- One shape that closes both the front and the rear of a lathe's tail column. The column is open on top, because the tailstock's clamp passes through.
- Distances count from the column's middle plane, heights from the floor.
- Side walls: outer faces 185 mm apart, standing on a foot plate at 8. Their 45° flanges cut 36 mm off the column's corners and end on this part's inner face, 157 from the middle. Above 755 the flanges' edges curve inward with a radius of 49.
- A deck at 732 to 742 also meets the inner face.
- Inside, the rear guide's back stands 120 from the middle, at heights 755 to 835. At the front the clamp reaches out to 118, up to 803.
- The operator leans and reaches here, so no upright edge may stand at the top.
- The column carries at most half of a 210 kg machine, 1030 N.
- Quantity: 600 a year.

Two identical sheets serve front and rear, so there is one blank and one rolling set-up. Each is laser-cut from 3 mm S235 and its top is rolled inward.

The curl starts at 755 mm with an outer radius of 52, which lays the sheet on the walls' curved flanges. It turns through 74° and ends at a height of 805, about 1.5 mm clear of the rear guide. A full quarter turn would reach to 108 mm from the middle and run into that guide, whose back stands at 120.

The flat part is 119 mm wide, between the corner flanges. In the curl the sheet widens to the column's full 185 mm, because the 45° corners run out as it moves inward.

Strength does not set the thickness. If one sheet carried the whole 1030 N, its flat section of 119 × 3 mm would see under 3 MPa.

The model, in CadQuery:

```python
"""Tail hood."""

from math import acos, cos, degrees, radians, sin
import cadquery as cq

GA11 = 3.04
PL8 = 7.94
TAIL_W = 185
COLUMN_Y = 160
CORNER = 36
SHELL = GA11
INNER_Y = COLUMN_Y - SHELL
TAIL_HOOD_R = 52
TAIL_HOOD_Z = 755
FOOT_T = PL8


def polar(r, angle):
    return r * cos(radians(angle)), r * sin(radians(angle))


def hood(width, z, radius, angle):
    """A column's front sheet: it curls back from z through angle, and widens there over the corner flanges."""
    inner = radius - SHELL

    def on_arc(r, a):
        y, rise = polar(r, 180 - a)
        return radius - COLUMN_Y + y, z + rise

    def edge(a):
        return width / 2 - CORNER + SHELL + inner * (1 - cos(radians(a)))

    sheet = (
        cq.Workplane("YZ")
        .moveTo(-COLUMN_Y, FOOT_T)
        .lineTo(*on_arc(radius, 0))
        .threePointArc(on_arc(radius, angle / 2), on_arc(radius, angle))
        .lineTo(*on_arc(inner, angle))
        .threePointArc(on_arc(inner, angle / 2), on_arc(inner, 0))
        .lineTo(-INNER_Y, FOOT_T)
        .close()
        .extrude(width / 2, both=True)
    )

    run_out = degrees(acos(1 - (CORNER - SHELL + 1) / inner))
    for side in (-1, 1):
        sheet = sheet.cut(
            cq.Workplane("XY")
            .box(width - edge(0), SHELL + 2, z, centered=(True, True, False))
            .translate((side * (width + edge(0)) / 2, -(COLUMN_Y + INNER_Y) / 2, 0))
        )
        cuts = []
        for k in range(11):
            a = run_out * k / 10
            corners = [
                (edge(a), inner - 1),
                (edge(a), radius + 1),
                (width, radius + 1),
                (width, inner - 1),
            ]
            cuts.append(
                cq.Wire.makePolygon(
                    [cq.Vector(side * x, *on_arc(r, a)) for x, r in corners],
                    close=True,
                )
            )
        sheet = sheet.cut(cq.Workplane(obj=cq.Solid.makeLoft(cuts)))
    return sheet


result = hood(TAIL_W, TAIL_HOOD_Z, TAIL_HOOD_R, 74)
```
